Two upright plates of a robot's turret, 290 mm apart inside, need tying together at the rear. Measured from the floor's top and the centre line, the tie stands on the floor over four M8 screws at ±45 and ±115, set 11 mm in from the turret's rear face. In each inside corner a 30 mm square cleat takes M8 screws at ±130, 40 and 70 high. A harness bracket hangs on the outside by two M8 at 45 left as seen from the front, 55 and 95 high. Cables cross over the top, so stay below 130. The turret is twisted about the vertical with up to 2,350 N m. 120 a year.

A plain rectangle does it: 289.4 wide, 110 high and 20 thick, laser-cut from S355. The width leaves 0.3 mm on each side. The floor sets the distance between the uprights, and a tight wall would push them apart; the cleats bridge the gap and carry the twist.

The thickness comes from the threads. The floor's M8 screws enter the bottom edge, where 20 mm leaves at least 5 beside each thread. The cleat holes, 12 deep plus the drill's run-out, end inside the plate, so the painted outside stays closed. The bracket's two threads go right through.

At 110 the wall stands as high as the cleats need, and leaves 20 under the cables. Its edges are broken by hand, since fitters reach over it.

The part in build123d (millimetres):

```python
"""Rear wall."""

from build123d import *

BREAK = 0.3                                      # chamfer on the cut edges that a hand meets
PITCH = {3: 0.5, 4: 0.7, 5: 0.8, 6: 1, 8: 1.25, 10: 1.5, 12: 1.75, 16: 2, 20: 2.5}
TAP_DRILL = {3: 2.5, 4: 3.3, 5: 4.2, 6: 5, 8: 6.8, 10: 8.5, 12: 10.2, 16: 14, 20: 17.5}
TURRET_W = 340
TURRET_L = 350
TURRET_T = 25
WALL_T = 20
CHEEK_IN = TURRET_W / 2 - TURRET_T
WALL_HALF = CHEEK_IN - 0.3
WALL_BOLT_Y = 164
WALL_BOLTS_X = (-115, -45, 45, 115)
CLEAT = 30
CLEAT_Z = {-1: 70, 1: 5}
TO_WALL = (35, 65)
CLEAT_X = CHEEK_IN - CLEAT / 2
REAR_H = 110
GUIDE_X = -45
GUIDE_BOLTS = (55, 95)
DOWN = (Align.CENTER, Align.CENTER, Align.MAX)


def top(z):
    return Plane.XY.offset(z)


def under(z):
    """The plane at z seen from below; its y is the piece's -y."""
    return Plane((0, 0, z), x_dir=(1, 0, 0), z_dir=(0, 0, -1))


def holes(face, points, d, depth=None):
    """Holes into a face; on a face that looks down, points are still the piece's x and y."""
    with Locations(face), Locations(*[(x, -y if face.z_dir.Z < -0.5 else y) for x, y in points]):
        if depth:
            Cylinder(d / 2, depth, align=DOWN, mode=Mode.SUBTRACT)
        else:
            Hole(d / 2)


def break_edges(part, t):
    """Chamfers the outline and the windows on both faces of a plate or bent sheet of thickness t, but no round hole."""
    rims = [face for face in part.faces() if any(abs(edge.length - t) < 0.01 for edge in face.edges())]
    sides = [face for face in part.faces() if face not in rims]
    cut = [face for face in rims if not any(edge.is_closed for edge in face.edges())]
    on_sides = {edge for side in sides for edge in side.edges()}
    chamfer([edge for face in cut for edge in face.edges() if edge in on_sides], BREAK)


def tapped(face, points, m, depth=None):
    holes(face, points, m, depth)
    if depth:
        holes(face, points, TAP_DRILL[m], depth + 3 * PITCH[m])


def lower_edge(y, t):
    """The edge at y that a plate of thickness t stands on, along its middle; x is the plate's."""
    return Plane((0, y, t / 2), x_dir=(1, 0, 0), z_dir=(0, -1, 0))


def wall_fixings(end):
    """For the floor's screws and the cleats'; y = 0 is the floor's top. end is 1 for the rear wall, with its outer face at z = 0, and -1 for a front wall, with its inner face there."""
    off = end * (TURRET_L / 2 - WALL_T / 2 - WALL_BOLT_Y)
    tapped(lower_edge(0, WALL_T), [(x, off) for x in WALL_BOLTS_X], 8, 16)
    tapped(top(WALL_T) if end > 0 else under(0), [(s * CLEAT_X, CLEAT_Z[end] + h) for s in (1, -1) for h in TO_WALL], 8, 12)


with BuildPart() as wall:
    Box(2 * WALL_HALF, REAR_H, WALL_T, align=(Align.CENTER, Align.MIN, Align.MIN))
    break_edges(wall, WALL_T)
    tapped(top(WALL_T), [(GUIDE_X, h) for h in GUIDE_BOLTS], 8)
    wall_fixings(1)

result = wall.part
```
